The driver's foot rests in a swinging frame that steers the cart. Two level bars carry that frame on an upright pivot pin; this is the lower one. 120 a year.

Measure outward from the pin's axis, and up from the ground. The pivot's underside is at 458. The pin comes down from it, 15.94 thick, and ends in a shoulder at 429. Below that is an M10 thread, 19 long, for a washer and lock nut. The frame's upright is a 30 square tube whose near face is at 172; the bar is welded to it.

Take the worst case as a 120 kg person standing on the middle of the foot plate, 305 from the pin along the bars and 155 behind them. With the bars 131 apart, this one is pushed against the pin with 2.8 kN along its length and 1.4 kN across it. It lives in wet soil, and the finished frame is zinc-plated in one piece.

The bar works mainly in bending. At the weld, 172 from the pin, the 1.4 kN makes 241 N m, which is 133 MPa on the tube's section modulus of 1,810 mm³. The 2.8 kN on about 210 mm² adds 13 MPa. That makes 146 MPa, so 30 x 30 x 2 tube in S235, which yields at 235, holds with 1.6 in hand. It is sawn to 196 and drilled in a jig. Its top lies at 457, which leaves 1 under the pivot.

The two pin holes differ on purpose. The top wall has 16.2, so the full pin passes through and bears sideways there. The two thrusts together make 3.13 kN: 3,130 / (16 × 2) = 98 MPa. The bottom wall has only 10.2. The pin's shoulder lands on the inside of that wall and the nut draws it down, so tightening squeezes 2 mm of steel and cannot crush the tube.

The bar runs 24 past the pin, and that end stays open for the plating bath and takes a plug later. The upright shuts the other end, so a 10 drain sits in the bottom wall, 12 from it.

The model, in CadQuery:

```python
"""Lower gate bar. x runs from the pin's axis towards the upright; z = 0 is the bar's middle, 442 above the ground."""

import cadquery as cq

DRAIN_D, DRAIN_IN = 10, 12  # drains for the zinc bath, and how far they lie from a tube's shut end
UP = (0, 0, 1)
DOWN = (0, 0, -1)
BAR_W, BAR_H, BAR_WALL = 30, 30, 2
STIRRUP_U = 187


def tube_section(w, h, r):
    return cq.Sketch().rect(w, h).vertices().fillet(r)


GATE_BAR_END, GATE_BAR_TAIL = STIRRUP_U - BAR_W / 2, 24
GATE_BAR_DRAIN = ((GATE_BAR_END - DRAIN_IN, 0, -BAR_H / 2), UP, DRAIN_D)
LOWER_BAR_HOLES = [
    ((0, 0, BAR_H / 2), DOWN, 16.2),
    ((0, 0, -BAR_H / 2), UP, 10.2),
    GATE_BAR_DRAIN,
]
start = -GATE_BAR_TAIL
end = GATE_BAR_END

outside = tube_section(BAR_W, BAR_H, 2 * BAR_WALL)
inside = tube_section(BAR_W - 2 * BAR_WALL, BAR_H - 2 * BAR_WALL, BAR_WALL)

tube = (
    cq.Workplane("YZ", origin=(start, 0, 0))
    .placeSketch(outside)
    .extrude(end - start)
    .cut(cq.Workplane("YZ", origin=(start, 0, 0)).placeSketch(inside).extrude(end - start))
)

for at, along, d in LOWER_BAR_HOLES:
    plane = cq.Plane(origin=at, xDir=(1, 0, 0), normal=along)
    tube = tube.cut(cq.Workplane(plane).circle(d / 2).extrude(BAR_WALL))

result = tube
```
